A robot's wrist has two gear hubs, each driven by a belt from its own motor. The toothed part that the belt runs on is made separately and fixed to the hub.

- The hub's seat is 32.06 mm in diameter and 6.8 mm long. It lies between a rim 44 mm across and the back of a gear 46.6 mm across, which is fitted afterwards. The gear's back is hollowed between 33.6 and 42.4 mm across; outside that it is flat.
- The belt has 2 mm GT teeth and is 6 mm wide. Its back must stay at least 1 mm below the rim's edge.
- The motor's pinion has 16 teeth; the reduction must be at least 3.5.
- Torque at stall is 1.03 N m, in both directions, without slip or play.
- The gear must seat on the hub and not on this part.
- Two per robot, 1,000 a year.

Rim and gear already guide the belt from both sides, so this can be a plain toothed ring. On the ring the belt lies beside the gear's hollow, but its straight runs cross the flat edge outside it, and that edge holds the belt in line. It is bored and parted off 6061 bar that is sold with the grooves on it.

The tooth count settles the wall. With 56 teeth the reduction would just reach 3.5, but only 0.8 mm would be left under the grooves. With 60 teeth it is 3.75, the wall is 2.1 mm, and the belt's back still lies 2.5 mm below the rim's edge.

The bore is 32.00 mm, a press fit with 0.06 mm of interference. Even on a rigid hub the ring's stress is at most 69,000 × 0.06 / 32 = 129 MPa, below the yield of 6061-T6, and the grip needs no key or screws. A 0.3 mm lead-in starts the press. The ring is 6.7 mm wide, so when it sits against the rim, the gear still clears it by 0.1 mm.

The part in build123d (millimetres):

```python
"""Wrist pulley."""

import math
from collections import namedtuple
from build123d import *

Form = namedtuple("Form", "name pitch land back tooth_r tooth_h")
GT2 = Form("2GT", 2, 0.254, 0.38, 0.6, 0.75)  # 1.2 wide, 1.5 over the root; one arc envelops the standard's tip and flanks
GROOVE_PLAY = 0.03  # a pulley's groove is this much larger than the tooth all round
Belt = namedtuple("Belt", "form length width wheel pinion")  # wheel, pinion: teeth
NEAR_BELT = Belt(GT2, 466, 6, 60, 16)


def pitch_r(form, teeth):
    return teeth * form.pitch / (2 * math.pi)


def polar(r, angle, about=(0, 0)):
    return about[0] + r * math.cos(math.radians(angle)), about[1] + r * math.sin(math.radians(angle))


LEAD_IN = 0.3
WRIST_CORE_D = 32
WRIST_PULLEY_W = 6.7


def teeth_along(form, point, first, count, play=0):
    """The closed outline of a belt's teeth or a pulley's grooves. point(s, h): s along the pitch line, h outside it."""
    r, root, diagonal = form.tooth_r + play, form.tooth_h - form.tooth_r, math.sqrt(0.5)
    half = [(r + root, 0), (r + root * (1 - diagonal), root * (1 - diagonal)), (r, root)]
    tooth = [*((-s, depth) for s, depth in half), (0, root + r), *half[::-1], (form.pitch - r - root, 0)]
    edges = []
    for k in range(count):
        p = [point(first + k * form.pitch + s, -form.land - depth) for s, depth in tooth]
        edges += [*(Edge.make_three_point_arc(*p[i:i + 3]) for i in (0, 2, 4)), Edge.make_line(*p[6:])]
    return Wire(edges)


def toothed(form, teeth):
    """A timing pulley's section, with a groove on +x."""
    r = pitch_r(form, teeth)
    return Face(teeth_along(form, lambda s, h: polar(r + h, math.degrees(s / r)), 0, teeth, GROOVE_PLAY))


with BuildPart() as pulley:
    extrude(toothed(GT2, NEAR_BELT.wheel), amount=WRIST_PULLEY_W)
    with Locations((0, 0, WRIST_PULLEY_W)):
        CounterSinkHole(WRIST_CORE_D / 2, WRIST_CORE_D / 2 + LEAD_IN, counter_sink_angle=90)

result = pulley.part
```
